Each upright of a robot's frame stands on a closed aluminium tub, and its load must reach the tub's floor as well as its top. Design the piece between them.

Datum: underside of the floor, on the upright's axis. The floor is 3 mm sheet. The top sheet, also 3 mm, has its upper face at 102 mm. Both have a 15.2 mm hole on the axis. The upright is a 25 mm square profile that stands on the top sheet, with an M6 thread 20 mm deep in its end. It is fitted and removed from under the robot, after the tub is finished, and the tub's inside must stay watertight.

A hand on the frame brings up to 10 N m of bending and 75 N up or down. The floor runs over damp litter with ammonia. We need 80 a year.

A hollow pillar welded into both sheets solves access and sealing together: the bolt is reached through the pillar, and its bore is outside the tub's closed space.

I turn it from 6061 bar, which welds to the tub. Spigots 15 mm across and 3 mm long sit in the two holes, and the shoulders between them, 96 mm apart, set the tub's height. The body is 18 mm across with an 11 mm bore, which passes the 10 mm head of an M6 cap screw. The top 18 mm is bored only 6.6 mm and forms the head's seat. A 35 mm screw then reaches 17 mm into the upright's 20 mm of thread.

The 10 N m comes in at the top, where the spigot is the weakest section: 10,000/319 = 31 MPa, low even for 6061 softened by welding. The bottom spigot has a 0.4 mm chamfer to lead it in. At the top that would be too little: the upright stands on this weld, so the bead must be dressed flush, and only what lies below the sheet's face is left to keep the tub watertight, which would be 0.4 mm. So the top spigot's chamfer is 1.5 mm, to be filled with weld and then dressed flush. That leaves a weld half as deep as the sheet, and makes the spigot's section whole again.

The model, in build123d:

```python
"""Post foot. A pillar from floor to rim, through which the post's bolt is reached from below."""

from build123d import *

M6_CLEAR = 6.6
TUB_Z = 38
DECK_Z = 140
TUB_T = 3
FOOT_D, FOOT_SPIGOT, FOOT_BORE, FOOT_GRIP = 18, 15, 11, 18
WELD_CHAMFER = 1.5  # on the top spigot; filled with weld, then dressed flush for the upright


def outline(points, plane=Plane.XY, radius=0):
    """A sketch through the points, with rounded corners if a radius is given."""
    with BuildSketch(plane) as sketch:
        with BuildLine():
            Polyline(*points, close=True)
        make_face()
        if radius:
            fillet(sketch.vertices(), radius)
    return sketch.sketch


def spin(points, mode=Mode.ADD):
    """Revolves a half section of (diameter, z) points about Z."""
    revolve(outline([(d / 2, z) for d, z in points], Plane.XZ), Axis.Z, mode=mode)


top = DECK_Z - TUB_Z
with BuildPart() as part:
    spin([(FOOT_BORE, 0), (FOOT_SPIGOT - 0.8, 0), (FOOT_SPIGOT, 0.4), (FOOT_SPIGOT, TUB_T), (FOOT_D, TUB_T), (FOOT_D, top - TUB_T), (FOOT_SPIGOT, top - TUB_T),
          (FOOT_SPIGOT, top - WELD_CHAMFER), (FOOT_SPIGOT - 2 * WELD_CHAMFER, top), (M6_CLEAR, top), (M6_CLEAR, top - FOOT_GRIP), (FOOT_BORE, top - FOOT_GRIP)])

result = part.part
```
